Moist air in this CO2 incubator comes from an open pan of at least 2 L, filled by hand, standing on the heated chamber floor and lit by UV-C; 3,000 are needed a year. With the floor and the back wall's inner face as datums, the two meet in a 15 mm radius, a cooled bar drips on the centre line 26 mm from the wall and ends 48 mm above the floor, a duct's lower edge lies 55 mm up, and a cover's legs leave 432 mm of width and its front 396 mm of depth. The user raises the cover's front, draws the full pan forward over a 4 mm floor ridge and carries it out, and the pan goes through steam at 121 °C.

Water, UV and steam all act on this pan, and its base should pass the floor's heat, so it is pressed from 0.8 mm 304, polished and passivated. One pressing has no seam to leak or to hold dirt.

The opening is 260 × 360 mm and the height 35 mm, which holds about 3.0 L to the brim. Two litres stand some 23 mm deep and leave 11 mm against slopping when the pan is drawn. The height passes 13 mm under the bar's end, and the opening reaches to about 10 mm from the back wall, so the drips land in it.

The walls lean 10°. That frees the pan from the punch, and it keeps the base clear of the 15 mm radius while the rim stands close to the wall. Corners of over 30 mm and an 8 mm radius round the base let the sheet draw without tearing and leave nothing sharp inside to wipe.

A 10 mm rim all round stiffens the edge and gives the fingers a hold. Left square, its 0.8 mm cut edge could cut them under the weight of a full pan. So after trimming that edge is deburred and rounded to at least 0.2 mm on both sides, all round, before the pan is passivated.

The model, in OpenSCAD:

```openscad
// Water pan, drawn about its middle, with its underside on the floor at z = 0.
// In place, the back wall's inner face lies at y = 190.5.

$fn = 192;

S = 0.8;
PAN = [260, 360, 35];
PAN_RIM = 10;

lean = 10;                              // wall angle from the vertical
floor_r = 8;                            // fillets on the inside face
rim_r = 5;
corner_r = 40 - 10 * tan(lean);         // inside corner at the rim's height
rim_corner_r = 48;
edge_r = 0.2;                           // least round on the rim's cut edge, both sides
arc_steps = 16;
corner_steps = $fn / 4;

// Overhang of the inside face from the pan's opening, at height z
function face(z) = (z - PAN[2]) * tan(lean);

// Fillet centres, as [overhang, z]
floor_c = [face(S + floor_r) - floor_r / cos(lean), S + floor_r];
rim_c = [face(PAN[2] - rim_r) + rim_r / cos(lean), PAN[2] - rim_r];

function arc(c, r, from, to) = [
    for (i = [0 : arc_steps])
        let (a = from + (to - from) * i / arc_steps)
        c + r * [cos(a), sin(a)]
];

// A rounded rectangle at height z, counterclockwise
function outline(w, d, r, z) = [
    for (q = [0 : 3], i = [0 : corner_steps])
        let (
            a = 90 * (q + i / corner_steps),
            sx = (q == 0 || q == 3) ? 1 : -1,
            sy = q < 2 ? 1 : -1
        )
        [sx * (w / 2 - r) + r * cos(a), sy * (d / 2 - r) + r * sin(a), z]
];

// Round from the rim's top (off = 0) or underside (off = S) to its cut edge
function rim_edge(off) =
    let (way = off > 0 ? -1 : 1)
    arc([PAN_RIM - edge_r, PAN[2] - off - way * edge_r], edge_r, 90 * way, 0);

// The pan's skin from the floor to the rim's edge, off outside its face
function pan_form(off) = concat(
    [
        for (p = concat(
            arc(floor_c, floor_r + off, -90, -lean),
            arc(rim_c, rim_r - off, 180 - lean, 90)
        ))
            outline(PAN[0] + 2 * p[0], PAN[1] + 2 * p[0], corner_r + p[0], p[1])
    ],
    [
        for (p = rim_edge(off))
            outline(PAN[0] + 2 * p[0], PAN[1] + 2 * p[0], rim_corner_r - PAN_RIM + p[0], p[1])
    ]
);

function reversed(v) = [for (i = [len(v) - 1 : -1 : 0]) v[i]];

// Closed skin through a stack of outlines
module skin(loops) {
    n = len(loops[0]);
    last = len(loops) - 1;
    polyhedron(
        points = [for (loop = loops) for (p = loop) p],
        faces = concat(
            [[for (i = [0 : n - 1]) i]],
            [
                for (k = [0 : last - 1], i = [0 : n - 1])
                    let (j = (i + 1) % n)
                    [k * n + i, (k + 1) * n + i, (k + 1) * n + j, k * n + j]
            ],
            [[for (i = [n - 1 : -1 : 0]) last * n + i]]
        ),
        convexity = 4
    );
}

// Up the outside, over the rim's edge and down the inside
module pan() {
    skin(concat(pan_form(S), reversed(pan_form(0))));
}

pan();
```
